Job: cover the belt drive on the side of a robot's shoulder, and keep out splashes and fingers.

Heights count from the face of the shoulder's cheek. Positions run along the line from the centre of the oval's larger end to that of its smaller end.

- Cheek face: an oval with ends of R57 and R49, centres 109.4 mm apart, and a wall about 4 mm wide round a hollow 10 mm deep.
- M3 threads at 14.5 mm along, ±52 mm across, and at 108 mm along, ±45.2 mm across.
- Pulleys: R34 at the first centre, R15 at 131.5 mm along and 4.6 mm to one side, with a belt round them. They end 10 mm above the face, a screw head in the large one 11 mm, and the motor's shaft in the small one 11.5 mm.
- Seal: soft foam 3 mm thick, to be squeezed to about 2.2 mm, IP54.
- A person leaning on the cover must not press it onto the belt.
- Height limit 20 mm. It comes off for belt changes.
- 200 a year, in the customer's colour.

At 200 a year a moulding tool is hard to justify, and the shape has bosses, notches and a deep rib. Sintered PA12 makes all of that without a tool, and it takes paint.

The wall is 2.5 mm thick and the face lies 17 mm above the cheek, so its inside clears the pulleys by 4.5 mm and the end of the motor's shaft by 3 mm. A raised disc over the joint adds 1 mm.

A leaning hand can push with 250 N. Midway between the pulleys that would bend the face alone by about 5 mm, which leaves little or no room over the belt. A 3 mm rib therefore runs down between the belt's two strands and ends 0.5 mm above the hollow's floor. A push near the rib closes that gap, and the floor takes the force.

At the two ends the face's height has to keep that hand off what turns. The rib stops about 45 mm short of the motor's shaft, and there the face is in effect a clamped plate of R39: at 1700 MPa, about 60 N over the shaft's near edge, 16 mm from the plate's middle, bends it by 0.5 mm. At the upper end the disc makes the face 3.5 mm thick, on R47, and about 160 N bends it by 1 mm over the turning screw head in the large pulley. A face 2.5 mm lower would clear the pulleys too, but it would leave the shaft and the screw head just those 0.5 and 1 mm, and a hand would close both. At 17 mm the shaft has 3 mm, which takes about 360 N to close, and the screw head 3.5 mm, which takes about 560 N. The raised disc ends at 18 mm, within the limit of 20 mm.

Skirt and screw bosses seat on the cheek. A rebate 2.2 mm deep and 2.6 mm wide holds the foam, so the screws can't crush it. The screws clamp 5 mm of plastic, and their heads lie in notches open to the rim, where a key reaches them.

The model, in build123d:

```python
"""Shoulder belt cover, in the robot's own frame: x across from its middle, z up from its mounting face.

It is drawn on the +x side and mirrored at the end, so the cheek's face lies at x = -78 and the cover rises from it toward -x. The centre of its larger end is at y = 0, z = 350.
"""

import math
from typing import NamedTuple
from build123d import *

SHOULDER_Z = 350  # from the robot's mounting face to the shoulder's joint
PITCH = {2.5: 0.45, 3: 0.5, 4: 0.7, 5: 0.8, 6: 1.0, 8: 1.0}  # of the threads, by size; M8 is the fine M8 x 1
CLEARANCE = {2.5: 2.9, 3: 3.4, 4: 4.5, 5: 5.5, 6: 6.6}
COUNTERBORE = {2.5: 5, 3: 6, 4: 8, 5: 10, 6: 12}
SUNK_HEAD = 2.24  # ISO 10642: head over thread diameter
DRILL_POINT = 140
SLOT = (1, 1)  # travel each way in a screw's slot; this cover has none
COVER_WALL, COVER_RIM, BELT_COVER_LOWER = 2.5, 3.2, 0  # the last stays 0: a lower face could be pushed onto the motor's shaft
COVER_FILLET = 1.5  # on both edges of its chamfer
SPONGE_GAP = 2.2
SPONGE_W = 2.6
CHEEK_WALL = 4
COVER_BOSS_R = 5.4
POCKET_R = 5
COVER_SEAT = 5  # from the cheek to the seat of a cover screw
COVER_DISC_H = 1  # the raised disc over a joint
GUIDE_PITCH = 26
RIB_T, RIB_ENDS, RIB_GAP = 3, (45, 25), 0.5  # inside the belt's loop, from the centres of the cover's ends


class Oval(NamedTuple):
    """A cheek and its cover: two round ends (y, z, radius), the levels of the cheek's face and of the cover's, and the cover's chamfer and screws."""

    first: tuple
    second: tuple
    face: float
    top: float
    chamfer: float
    screws: tuple  # (along the centre line from the first end, to each side of it)
    guide: float  # the same to the first screw of a cable guide, which a belt cover lacks


SHOULDER_OVAL = Oval((0, SHOULDER_Z, 57), (17.5, 242, 49), 78, 95, 9, ((14.5, 52), (108, 45.2)), 64)
BELT_FLOOR_2 = -68
PLANES = {"x": Plane.YZ, "y": Plane.XZ, "z": Plane.XY}
WAYS = {"x": Vector(1, 0, 0), "y": Vector(0, 1, 0), "z": Vector(0, 0, 1)}
ADD = Mode.ADD
CUT = Mode.SUBTRACT
FAR = 450
DRILLED = []  # a list of the holes drilled


def tan(degrees):
    return math.tan(math.radians(degrees))


def polar(radius, degrees, centre=(0, 0)):
    return (centre[0] + radius * math.cos(math.radians(degrees)), centre[1] + radius * math.sin(math.radians(degrees)))


def corners_of(u, v, centre=(0, 0)):
    return [(centre[0] + a * u, centre[1] + b * v) for a, b in ((1, 1), (-1, 1), (-1, -1), (1, -1))]


def shifted(points, centre, degrees=0):
    return [polar(math.hypot(*p), math.degrees(math.atan2(p[1], p[0])) + degrees, centre) for p in points]


def spot(axis, level, at=(0, 0)):
    """The point at a level along an axis; at holds the other two coordinates, in the order x, y, z."""
    return PLANES[axis].from_local_coords(at) + WAYS[axis] * level


def on(axis, level, at=(0, 0), side=1, turn=0):
    """The place of a part whose own z points along an axis, to that side."""
    return Plane(spot(axis, level, at), PLANES[axis].from_local_coords(polar(1, turn)), WAYS[axis] * side).location


def disc(radius, centre=(0, 0)):
    with BuildSketch() as sketch:
        with Locations(centre):
            Circle(radius)
    return sketch.sketch


def outline(*points):
    with BuildSketch() as sketch:
        with BuildLine():
            Polyline(*points, close=True)
        make_face()
    return sketch.sketch


def wrap(*circles):
    """What a string round these circles (u, v, radius; anticlockwise; radius 0 for a corner) encloses."""
    pairs = list(zip(circles, circles[1:] + circles[:1]))
    normals = [math.degrees(math.atan2(b[1] - a[1], b[0] - a[0]) - math.acos((a[2] - b[2]) / math.dist(a[:2], b[:2]))) for a, b in pairs]
    with BuildSketch() as sketch:
        with BuildLine():
            for (a, b), here, then in zip(pairs, normals, normals[1:] + normals[:1]):
                Line(polar(a[2], here, a), polar(b[2], here, b))
                if b[2]:
                    ThreePointArc(*(polar(b[2], here + (then - here) % 360 * f, b) for f in (0, 0.5, 1)))
        make_face()
    return sketch.sketch


def slot(centre, degrees, travel, radius):
    """The room for a round that slides back and forth along a heading."""
    back, forth = travel
    return wrap((*polar(-back, degrees, centre), radius), (*polar(forth, degrees, centre), radius))


def slab(axis, start, end, sketch, mode=ADD):
    """Extrudes a sketch between two levels of an axis."""
    low, high = sorted((start, end))
    return extrude(Pos(WAYS[axis] * low) * (PLANES[axis] * sketch), amount=high - low, dir=WAYS[axis], mode=mode)


def turned(axis, profile, centre=(0, 0), mode=ADD, arc=360, start=0):
    """Revolves a profile, a sketch or a list of (radius, level), about a line along an axis."""
    out = PLANES[axis].from_local_coords(polar(1, start))
    sketch = outline(*profile) if isinstance(profile, list) else profile
    return revolve(Plane(spot(axis, 0, centre), out, out.cross(WAYS[axis])) * sketch, Axis(spot(axis, 0, centre), WAYS[axis]), arc, mode=mode)


class Hole(NamedTuple):
    at: Vector
    way: Vector  # into the piece
    d: float
    depth: float
    through: bool = False
    thread: float = 0  # nominal diameter
    thread_depth: float = 0
    reamed: bool = False
    counterbore: tuple = ()  # diameter, depth
    countersink: float = 0
    flat: bool = False  # its floor


def drill(*holes):
    tools = []
    for hole in holes:
        r = hole.d / 2
        section = [(r, hole.depth), (0, hole.depth + (0 if hole.through or hole.flat else r / tan(DRILL_POINT / 2)))]
        if hole.thread:
            section = [(hole.thread / 2, 0), (hole.thread / 2, hole.thread_depth), *([(0, hole.depth)] if hole.through else [(r, hole.thread_depth), *section])]
        elif hole.counterbore:
            wide, deep = hole.counterbore
            head = [(hole.countersink / 2, deep), (r, deep + hole.countersink / 2 - r)] if hole.countersink else [(r, deep)]
            section = [(wide / 2, 0), *([] if wide == hole.countersink else [(wide / 2, deep)]), *head, *section]
        else:
            section = [*([(hole.countersink / 2, 0), (r, hole.countersink / 2 - r)] if hole.countersink else [(r, 0)]), *section]
        across = Plane(hole.at, z_dir=hole.way).x_dir
        tools.append(Solid.revolve((Plane(hole.at, across, across.cross(hole.way)) * outline((0, 0), *section)).faces()[0], 360, Axis(hole.at, hole.way)))
    add(tools, mode=CUT)
    DRILLED.extend(holes)


def thread_hole(at, way, size, engaged, through=0):
    """A tapped hole for a screw that enters it so far; through: the wall, if it is tapped right through."""
    depth = round(engaged + 1.5 * PITCH[size] + 0.3, 1)
    return Hole(at, way, size - PITCH[size], through or round(depth + 1.5 * PITCH[size] + 0.5, 1), bool(through), size, through or depth)


class Screws(NamedTuple):
    """A set of screws along an axis: the level that the heads bear on, the side that they are driven from, and how much they clamp."""

    axis: str
    level: float
    side: int
    points: list
    size: float
    length: float
    grip: float
    sunk: bool = False
    button: bool = False

    @property
    def name(self):
        return f"{'ISO10642' if self.sunk else 'ISO7380' if self.button else 'ISO4762'} M{self.size:g}x{self.length:g}"

    def places(self, *frames):
        return [frame * on(self.axis, self.level, p, self.side) for frame in frames for p in self.points]

    def mirrored(self):
        return self._replace(level=-self.level, side=-self.side)

    def clear(self, recess=0, wall=0, wide=0):
        """Their holes in the piece that they clamp, with the heads recessed so far."""
        sink = SUNK_HEAD * self.size if self.sunk else 0
        bore = (wide or COUNTERBORE[self.size], recess) if recess else ()
        way = WAYS[self.axis] * -self.side
        drill(*(Hole(spot(self.axis, self.level, p) - way * recess, way, CLEARANCE[self.size], (wall or self.grip) + recess, True, counterbore=bore, countersink=sink) for p in self.points))

    def slots(self, degrees, travel=SLOT):
        """Slots in the piece that they clamp, along a heading."""
        for p in self.points:
            slab(self.axis, self.level, self.level - self.side * self.grip, slot(p, degrees, travel, CLEARANCE[self.size] / 2), CUT)

    def tap(self, through=0):
        """Their threads in the piece that they hold."""
        way = WAYS[self.axis] * -self.side
        drill(*(thread_hole(spot(self.axis, self.level, p) + way * self.grip, way, self.size, self.length - self.grip, through) for p in self.points))


def heading_of(oval):
    return math.degrees(math.atan2(oval.second[1] - oval.first[1], oval.second[0] - oval.first[0]))


def along_oval(oval, along, across=0):
    return shifted([(along, across)], oval.first, heading_of(oval))[0]


def cover_screws(oval):
    return Screws("x", oval.face + COVER_SEAT, 1, [along_oval(oval, along, side * across) for along, across in oval.screws for side in (1, -1)], 3, 10, COVER_SEAT)


def guide_screws(oval):
    return Screws("x", oval.top, 1, [along_oval(oval, oval.guide + k * GUIDE_PITCH) for k in (0, 1)], 4, 8, COVER_WALL, sunk=True)


def oval_outline(oval, inset=0):
    return wrap(*((u, v, r - inset) for u, v, r in (oval.first, oval.second)))


def oval_pocket(oval, start=-FAR, pad=0, grow=0):
    """The hollow of a cheek, from a point of its centre line on, with a boss left for each cover screw and a pad round the joint."""
    beyond = outline(*(along_oval(oval, *p) for p in corners_of(FAR, FAR, (start + POCKET_R + FAR, 0))))
    bosses = [disc(COVER_BOSS_R + POCKET_R, p) for p in cover_screws(oval).points] + [disc(pad + POCKET_R, oval.first[:2])] * (pad > 0)
    with BuildSketch() as pocket:
        add((oval_outline(oval, CHEEK_WALL + POCKET_R) & beyond) - bosses)
        offset(amount=POCKET_R + grow)
    return pocket.sketch


def cover_shell(oval, inset):
    """A cover's outside, or with an inset the room inside it."""
    height = oval.top - oval.face - COVER_RIM - 1
    with BuildPart() as shell:
        slab("x", oval.face, oval.top - inset, oval_outline(oval, 0.3 + inset))
        top = shell.faces().sort_by(Axis.X)[-1]
        chamfer(top.edges(), oval.chamfer - 0.3 - inset * 0.5, height - inset * 0.7, reference=top)
        if not inset:
            levels = shell.edges().group_by(Axis.X)
            fillet(levels[-1] + levels[-3], COVER_FILLET)
    return shell.part


oval = SHOULDER_OVAL
belt_floor = -BELT_FLOOR_2
raised = True

oval = oval._replace(top=oval.top - BELT_COVER_LOWER) if belt_floor else oval
screws = cover_screws(oval)
with BuildPart() as shell:
    add(cover_shell(oval, 0))
    if raised:
        radius = oval.first[2] - oval.chamfer - COVER_DISC_H
        turned("x", [(0, oval.top), (radius, oval.top), (radius - COVER_DISC_H, oval.top + COVER_DISC_H), (0, oval.top + COVER_DISC_H)], oval.first[:2])
    add(cover_shell(oval, COVER_WALL) & slab("x", oval.face, oval.top, oval_pocket(oval), Mode.PRIVATE), mode=CUT)
    slab("x", oval.face, oval.face + SPONGE_GAP, oval_pocket(oval, grow=SPONGE_W), CUT)  # rebate for the foam
    for (along, across), way in ((s, w) for s in oval.screws for w in (1, -1)):  # notches for the screw heads, open to the rim
        slab("x", screws.level, oval.top + COVER_DISC_H, wrap((*along_oval(oval, along, way * across), 3.1), (*along_oval(oval, along, way * (across + 8)), 3.1)), CUT)
    screws.clear()
    if not belt_floor:
        guide_screws(oval).clear()
    else:
        ends = RIB_ENDS[0], math.dist(oval.first[:2], oval.second[:2]) - RIB_ENDS[1]
        slab("x", belt_floor + RIB_GAP, oval.top - 1, wrap(*((*along_oval(oval, along), RIB_T / 2) for along in ends)))
        mirror(about=Plane.YZ, mode=Mode.REPLACE)

result = shell.part
```
